This wheel drives one rubber track of a mower, at 80 rpm and up to 57 Nm, for a speed of 2.5 to 4 km/h through mud and stones. It sits on a gearmotor shaft of 20 mm with a 6 x 6 x 25 mm key: the seat is 31 mm long from a 25 mm shoulder, an M12 thread follows for a nut and washer, and the track's centre line is 16 mm from the shoulder. The track has a 60 mm pitch, cords 8 mm outside its inner face, and windows 34 mm long and 17 mm wide between its steel cores; a 156 mm idler can come as close as 189 mm, centre to centre. Two a mower make 1,200 a year.

The idler leaves a radius of 111 mm. Eleven teeth put the cords at 11 x 60 / 2π = 105 mm, so the track lies on a 97 mm root and the tips reach 109 mm. Twelve teeth of the same height would need about 119 mm. Eleven move 660 mm a turn, or 3.2 km/h.

A toothed wheel with hub and thin web suits sand casting, and ductile iron stands knocks from stones. Parted at mid-plane, it has draft on both sides and filleted corners. The bore and the hub's ends are then machined, the keyway broached and the rest painted.

The teeth are 15 mm wide, 1 mm clear of the window on each side. Three openings leave 8 mm thick spokes, at least 28 mm wide, which bend at about 18 MPa.

The hub is 32 mm long, 1 mm more than the seat, so the nut clamps it. The key's flank carries 5,700 N over 25 x 2.5 mm, 91 MPa.

The part in FreeCAD (millimetres):

```python
"""Sprocket."""

import math

import FreeCAD as App
import Part
from FreeCAD import Vector

KEY_PLAY = 0.06
TEETH = 11
ROOT_R = 97
TIP_R = 109
SPOKE_AT = 42
SPROCKET_W, SPROCKET_HUB, SPROCKET_BORE, SPROCKET_KEY = 15, (52, 32), 20, (6, 12.8)  # DIN 6885 keyway
ORIGIN, Z = Vector(0, 0, 0), Vector(0, 0, 1)


def sloped(start, slope, along):
    """The place so far along a line that rises by slope from start."""
    angle = math.radians(slope)
    return start[0] + along * math.cos(angle), start[1] + along * math.sin(angle)


def arc(centre, radius, start, end):
    """An arc about centre between two angles."""
    return Part.Arc(*(Vector(*sloped(centre, a, radius)) for a in (start, (start + end) / 2, end)))


def outline(*corners, inset=0):
    """A polygon of corners (x, y) or (x, y, radius), drawn in by inset."""
    points = [Vector(c[0], c[1], 0) for c in corners]
    runs = []
    for i, corner in enumerate(corners):
        back = (points[i - 1] - points[i]).normalize()
        ahead = (points[(i + 1) % len(points)] - points[i]).normalize()
        inward = (back + ahead).normalize()
        half = back.getAngle(ahead) / 2
        p = points[i] + inward * (inset / math.sin(half))
        if len(corner) == 3:
            r = corner[2] - inset
            reach = r / math.tan(half)
            runs.append([p + back * reach, p + inward * (r / math.sin(half) - r), p + ahead * reach])
        else:
            runs.append([p])

    edges = []
    for i, run in enumerate(runs):
        if len(run) == 3:
            edges.append(Part.Arc(*run).toShape())
        edges.append(Part.LineSegment(run[-1], runs[(i + 1) % len(runs)][0]).toShape())
    return Part.Wire(edges)


def turned(*profile):
    """A solid of revolution about z, from corners (r, z) or (r, z, radius)."""
    face = Part.Face(outline(*profile))
    face.rotate(ORIGIN, Vector(1, 0, 0), 90)
    return face.revolve(ORIGIN, Z, 360)


def drafted(draw, height, taper):
    """A solid from the wire draw(0) at z = 0, narrowing by taper up or down to height."""
    end = draw(abs(height) * math.tan(math.radians(taper)))
    end.translate(Vector(0, 0, height))
    return Part.makeLoft([draw(0), end], True, True)


def polar(shape, start, count):
    """Copies of shape spread evenly about z."""
    return [shape.rotated(ORIGIN, Z, start + i * 360 / count) for i in range(count)]


def tooth(inset):
    return outline((ROOT_R - 5, -15), (TIP_R, -7, 3), (TIP_R, 7, 3), (ROOT_R - 5, 15), inset=inset)


def window(inset):
    """A ring sector between radii 36 and 73, its sides sloped from (10, 0), its corners rounded by 11."""
    side = 10 * math.sin(math.radians(49)) + 11
    outer = 49 - math.degrees(math.asin(side / (73 - 11)))
    inner = 49 - math.degrees(math.asin(side / (36 + 11)))
    r = 11 - inset
    arcs = [
        arc((0, 0), 73 - inset, -outer, outer),
        arc(sloped((0, 0), outer, 73 - 11), r, outer, 49 + 90),
        arc(sloped((0, 0), inner, 36 + 11), r, 49 + 90, 180 + inner),
        arc((0, 0), 36 + inset, inner, -inner),
        arc(sloped((0, 0), -inner, 36 + 11), r, 180 - inner, 270 - 49),
        arc(sloped((0, 0), -outer, 73 - 11), r, 270 - 49, 360 - outer),
    ]
    upper = Part.LineSegment(arcs[1].EndPoint, arcs[2].StartPoint)
    lower = Part.LineSegment(arcs[4].EndPoint, arcs[5].StartPoint)
    return Part.Wire([c.toShape() for c in arcs[:2] + [upper] + arcs[2:5] + [lower] + arcs[5:]])


def sprocket_casting(stock=0):
    """The sprocket as cast, parted at z = 0, with stock on the hub's ends."""
    hub_r, hub_z, half = SPROCKET_HUB[0] / 2, SPROCKET_HUB[1] / 2, SPROCKET_W / 2

    body = turned((0, 0), (ROOT_R, 0), (ROOT_R - 0.3, half), (86, half, 3), (76, 4, 3), (hub_r + 0.5, 4, 4),
                  (hub_r - stock * 0.5 / (hub_z - 4), hub_z + stock), (0, hub_z + stock))
    teeth = polar(drafted(tooth, half, 2), -90, TEETH)
    windows = polar(drafted(window, -4, 3).translated(Vector(0, 0, 4)), SPOKE_AT - 60, 3)

    upper = body.multiFuse(teeth)
    for opening in windows:
        upper = upper.cut(opening)
    return upper.fuse(upper.mirror(ORIGIN, Z))


def keyed_bore(d, width, to, length):
    keyway = Part.makeBox(to, width + KEY_PLAY, 2 * length, Vector(0, -(width + KEY_PLAY) / 2, -length))
    return Part.makeCylinder(d / 2, 2 * length, Vector(0, 0, -length)).fuse(keyway)


result = sprocket_casting().cut(keyed_bore(SPROCKET_BORE, *SPROCKET_KEY, SPROCKET_HUB[1])).removeSplitter()
Part.show(result)
```
